- Last gear before the hollow reducer that swings a palletizing robot. It turns the reducer's input.
- Datum: the input's upper end face, z = 0, upward positive.
- Input: 190 mm outside diameter, free to be gripped over its top 4 mm; six M8 threads on a 170 mm circle.
- Idler: module 2.5, 20°, 46 teeth, centre 207.5 mm away, teeth from z −5 to 27. This gear must have 120 teeth.
- A ball bearing, 130 × 165 × 18, steadies the gear from z 36 to 54. Its housing's face is at z 36.
- A fixed cable tube, 111.2 mm in diameter, stands through the centre.
- Torque: 131 N m rated, 330 N m peak, both ways, at up to 870 rpm.
- Runs in grease, which must reach both sides.
- 400 a year.

The gear has to centre on the reducer, carry a bearing and leave the middle open for a tube, so I make it one stepped ring with a 116 mm bore. That clears the tube by 2.4 mm all round.

Peak torque puts 330 / 0.15 = 2,200 N on a tooth. Over a 30 mm face the root stress is about 2,200 / (30 × 2.5 × 0.45) = 65 MPa. The flanks see every start and stop, so the steel is 16MnCr5, hobbed and case-hardened. The bearing seat and the 190 mm pilot are ground after hardening, because both decide how true the teeth run.

The pilot is a recess 4 mm deep. Six M8 screws pull the gear down from above, with their heads sunk 9 mm. A 140 mm neck lifts the bearing 10 mm clear of the toothed disc, and its shoulder locates the inner ring. Four 9 mm holes on a 244 mm circle let grease through the disc.

CAD program (build123d, mm):

```python
"""Swing gear. Upward is positive, as in the brief, but z counts from the underside of the robot's base: the input's upper end face, the brief's z = 0, is at z = 344 here."""

import math
from dataclasses import dataclass
from build123d import *

X, Y, Z = Vector(1, 0, 0), Vector(0, 1, 0), Vector(0, 0, 1)
ORIGIN = Vector(0, 0, 0)


def polar(length, angle):
    return length * math.cos(math.radians(angle)), length * math.sin(math.radians(angle))


STOCK = 3  # on machined faces of castings
LEAD_IN = 0.8
TIGHT = 0.02  # bearing seats: m5 on shafts, N7 in housings; a ring that slides and a motor's spigot have as much play
CLEAR = {3: 3.4, 4: 4.5, 5: 5.5, 6: 6.6, 8: 9, 10: 11, 12: 13.5, 16: 17.5, 20: 22}
HEAD = {3: 5.5, 4: 7, 5: 8.5, 6: 10, 8: 13, 10: 16, 12: 18, 16: 24, 20: 30}  # ISO 4762
SWING_GEAR_CIRCLE = 170
SWING_MODULE = 2.5
SWING_GEAR_TEETH = 120
SWING_GEAR_Z, SWING_GEAR_FACE, SWING_BEARING_Z = 340, 30, 380
GUIDE_D = 110
GEAR_BEARING = (130, 165, 18)
SWING_INPUT_D = 190
BACKLASH = 0.12
PILOT = 4


def facing(at, way):
    """The plane through a point whose z looks along way."""
    return Plane(origin=at, x_dir=X if abs(way.X) < 1e-6 else Y, z_dir=way)


def ring(at, way, circle, count, start=0.0):
    return [facing(at, way).from_local_coords((*polar(circle / 2, start + 360 * k / count), 0)) for k in range(count)]


def journal(bearing):
    return bearing[0] + TIGHT


def outline(corners):
    """A sketch through corners (u, v, radius)."""
    with BuildSketch() as sketch:
        Polygon(*[corner[:2] for corner in corners], align=None)
        for u, v, radius in corners:
            if radius:
                fillet(sketch.vertices().sort_by_distance((u, v, 0))[0], radius)
    return sketch.sketch


def oblong(u0, u1, v0, v1, radius):
    return [(u0, v0, radius), (u1, v0, radius), (u1, v1, radius), (u0, v1, radius)]


def station(axis, place):
    """The sketch plane across an axis: it shows y and z, x and z, or x and y."""
    return {"x": Plane.YZ.offset(place), "y": Plane.XZ.offset(-place), "z": Plane.XY.offset(place)}[axis]


def slab(axis, start, end, corners, edge=0, draft=0, faced=None):
    """An outline extruded from start to end along an axis, with draft from its middle and rounded edges.
    The end toward faced is bevelled past its stock, so that facing leaves a broken edge."""
    plane = station(axis, (start + end) / 2)
    with BuildPart() as part:
        if draft:
            extrude(plane * outline(corners), (end - start) / 2, both=True, taper=draft)
        else:
            extrude(plane.offset((start - end) / 2) * outline(corners), end - start)
        if edge:
            levels = part.edges().group_by(Axis(plane.origin, plane.z_dir))
            fillet(levels[0] + levels[-1], edge)
        if faced:
            chamfer(part.edges().group_by(Axis(ORIGIN, faced))[-1], STOCK + LEAD_IN)
    return part.part


def spun(at, way, corners):
    """A half section (radius, height, corner radius) revolved about way."""
    with BuildPart() as part:
        revolve(Plane.XZ * outline(corners), Axis.Z)
    return facing(at, way).location * part.part


def drum(at, way, d, start, end, edge=0):
    return spun(at, way, [(0, start, 0), (d / 2, start, edge), (d / 2, end, edge), (0, end, 0)])


@dataclass
class Pad:
    """A faced circle, from which a round spigot may stand out."""
    at: Vector
    way: Vector
    d: float
    high: float = STOCK + 1
    spigot: float = 0

    def tools(self):
        return [spun(self.at, self.way, oblong(self.spigot / 2, self.d / 2, 0, self.high, 0))]


@dataclass
class Flat:
    """A faced rectangle."""
    at: Vector
    way: Vector
    wide: float
    long: float
    high: float = STOCK + 1

    def tools(self):
        return [facing(self.at, self.way).location * slab("z", 0, self.high, oblong(-self.wide / 2, self.wide / 2, -self.long / 2, self.long / 2, 25))]


@dataclass
class Rest:
    """A rib on which a casting lies in one set-up, and which a later one mills off. It runs from at toward along."""
    at: Vector
    way: Vector
    along: Vector
    long: float
    high: float
    wide: float = 18

    @property
    def place(self):
        return Plane(origin=self.at, x_dir=self.along, z_dir=self.way).location

    def rib(self, behind, below):
        return self.place * slab("z", -below, self.high, oblong(-behind, self.long, -self.wide / 2, self.wide / 2, 0))

    def tools(self):
        return [self.place * slab("z", 0, self.high + 1, oblong(0, self.long + 1, -self.wide / 2 - 1, self.wide / 2 + 1, 0))]


@dataclass
class Seat:
    """A stepped bore, (diameter, depth) from its mouth inward. The diameters under fits get a finishing cut and a lead-in."""
    at: Vector
    way: Vector
    steps: list
    fits: tuple = ()
    cored: bool = True

    def tools(self):
        corners, top = [(0, 0.5, 0)], 0
        for d, depth in self.steps:
            mouth = d / 2 + LEAD_IN * (d in self.fits)
            corners += [(mouth, 0.5, 0)] * (top == 0) + [(mouth, -top, 0)] * (top > 0 or d in self.fits)
            corners += [(d / 2, -top - LEAD_IN, 0)] * (d in self.fits) + [(d / 2, -depth, 0)]
            top = depth
        return [spun(self.at, self.way, corners + [(0, -top, 0)])]

    def core(self):
        return [drum(self.at, self.way, d - 2 * STOCK, STOCK - depth, STOCK + 1) for d, depth in self.steps]


@dataclass
class Holes:
    """Drilled holes, depth to the end of the full diameter; tapped, counterbored, countersunk or reamed."""
    spots: list
    way: Vector
    d: float
    depth: float
    tap: int = 0
    thread: float = 0
    counterbore: tuple = ()
    countersink: float = 0
    reamed: bool = False

    @property
    def hole(self):
        """The drill's diameter."""
        return round(self.d - (0.2 if self.d < 13 else 0.5), 1) if self.reamed else self.d

    def tools(self):
        radius = self.d / 2
        mouth = [(radius, 0.5)]
        if self.tap:
            mouth = [(self.tap / 2, 0.5), (self.tap / 2, -self.thread), (radius, -self.thread)]
        if self.counterbore:
            wide, deep = self.counterbore
            mouth = [(wide / 2, 0.5), (wide / 2, -deep), (radius, -deep)]
        if self.countersink:
            mouth = [(self.countersink / 2 + 0.5, 0.5), (radius, radius - self.countersink / 2)]
        half = [(0, 0.5), *mouth, (radius, -self.depth), (0, -self.depth - 0.3 * self.d)]
        hole = spun(ORIGIN, Z, [(r, z, 0) for r, z in half])
        return [facing(spot, self.way).location * hole for spot in self.spots]

    def places(self, above=0):
        """Where the screws stand, with their heads so far above the mouth."""
        return [facing(spot + self.way * above, self.way).location for spot in self.spots]


def passing(spots, way, size, depth, sunk=0):
    return Holes(spots, way, CLEAR[size], depth + 1, counterbore=(HEAD[size] + 2, sunk) if sunk else ())


def machine(cuts):
    """Takes the machined features off the part that is being built."""
    for kind in (Rest, Flat, Pad, Seat, Holes):
        if tools := [tool for cut in cuts.values() if isinstance(cut, kind) for tool in cut.tools()]:
            add(tools, mode=Mode.SUBTRACT, clean=False)


EDGE_BREAK = 0.5


@dataclass
class Turned:
    """Steps (diameter, z at which it ends) outside and inside, from z = start upward; an inside diameter of 0 is solid.
    Leads are (z of an outer edge, depth) of the cones over which a lip seal goes on (DIN 3760); grooves are (diameter, floor's diameter, z, width)."""
    start: float
    outside: list
    inside: tuple = ()
    leads: tuple = ()
    grooves: tuple = ()

    def side(self, steps, sign):
        """(radius, z) along one side, with a chamfer on every edge that stands out."""
        def edge(d, z, inward):
            deep, long = next(((deep, 2 * deep) for at, deep in self.leads if at == z and sign > 0), (EDGE_BREAK, EDGE_BREAK))
            return [(d / 2 - sign * deep, z), (d / 2, z + inward * long)][::inward]

        points, low = [], self.start
        for k, (d, high) in enumerate(steps):
            before, after = (d > 0 and (not 0 <= n < len(steps) or sign * (d - steps[n][0]) > 2) for n in (k - 1, k + 1))
            blend = 1 if k and abs(d - steps[k - 1][0]) < 1 else 0
            points += edge(d, low, 1) if before else [(d / 2, low + blend)]
            points += edge(d, high, -1) if after else [(d / 2, high)]
            low = high
        return points

    def section(self):
        inside = self.side(self.inside or [(0, self.outside[-1][1])], -1)
        with BuildSketch() as half:
            add(outline([(r, z, 0) for r, z in self.side(self.outside, 1) + inside[::-1]]))
            for d, floor, z, wide in self.grooves:
                add(outline(oblong(*sorted((d / 2, floor / 2)), z, z + wide, 0)), mode=Mode.SUBTRACT)
        return Plane.XZ * half.sketch


@dataclass
class Teeth:
    """Involute spur teeth, 20 degrees, with a tooth on +x."""
    module: float
    count: int
    start: float
    end: float

    def gaps(self):
        pitch = self.module * self.count / 2
        base, root, past = pitch * math.cos(math.radians(20)), pitch - 1.25 * self.module, pitch + 1.2 * self.module

        def flank(radius):
            rolled = math.acos(min(base / radius, 1))
            half_tooth = (math.pi * self.module / 2 - BACKLASH) / (2 * pitch) + math.tan(math.radians(20)) - math.radians(20) - math.tan(rolled) + rolled
            return polar(radius, 180 / self.count - math.degrees(half_tooth))

        upper = [flank(root + (past - root) * k / 5) for k in range(6)]
        lower = [(x, -y) for x, y in upper]
        with BuildSketch() as gap:
            with BuildLine():
                Spline(*upper)
                Line(upper[-1], lower[-1])
                Spline(*lower)
                Line(lower[0], upper[0])
            make_face()
        with BuildSketch(Plane.XY.offset(self.start)) as gaps:
            with PolarLocations(0, self.count, 180 / self.count):
                add(gap.sketch)
        return gaps.sketch


SWING_GEAR_TOP = SWING_GEAR_Z + SWING_GEAR_FACE
SWING_GEAR = Turned(SWING_GEAR_Z, [(SWING_MODULE * (SWING_GEAR_TEETH + 2), SWING_GEAR_TOP), (140, SWING_BEARING_Z), (journal(GEAR_BEARING), SWING_BEARING_Z + 18)],
                    [(SWING_INPUT_D, SWING_GEAR_Z + PILOT), (GUIDE_D + 6, SWING_BEARING_Z + 18)])
SWING_GEAR_MESH = Teeth(SWING_MODULE, SWING_GEAR_TEETH, SWING_GEAR_Z, SWING_GEAR_TOP)
SWING_GEAR_CUTS = {"screws": passing(ring(Z * SWING_GEAR_TOP, Z, SWING_GEAR_CIRCLE, 6), Z, 8, SWING_GEAR_FACE, sunk=9),
                   "grease holes": passing(ring(Z * SWING_GEAR_TOP, Z, 244, 4, 45), Z, 8, SWING_GEAR_FACE)}
profile = SWING_GEAR
teeth = SWING_GEAR_MESH
cuts = SWING_GEAR_CUTS
keyway = None

with BuildPart() as part:
    revolve(profile.section(), Axis.Z)
    extrude(teeth.gaps(), teeth.end - teeth.start, dir=Z, mode=Mode.SUBTRACT)
    if keyway:
        wide, floor, long = keyway
        top = profile.outside[-1][1]
        add(slab("z", top - long, top, oblong(0, floor, -wide / 2, wide / 2, 0)), mode=Mode.SUBTRACT)
    machine(cuts or {})

result = part.part
```
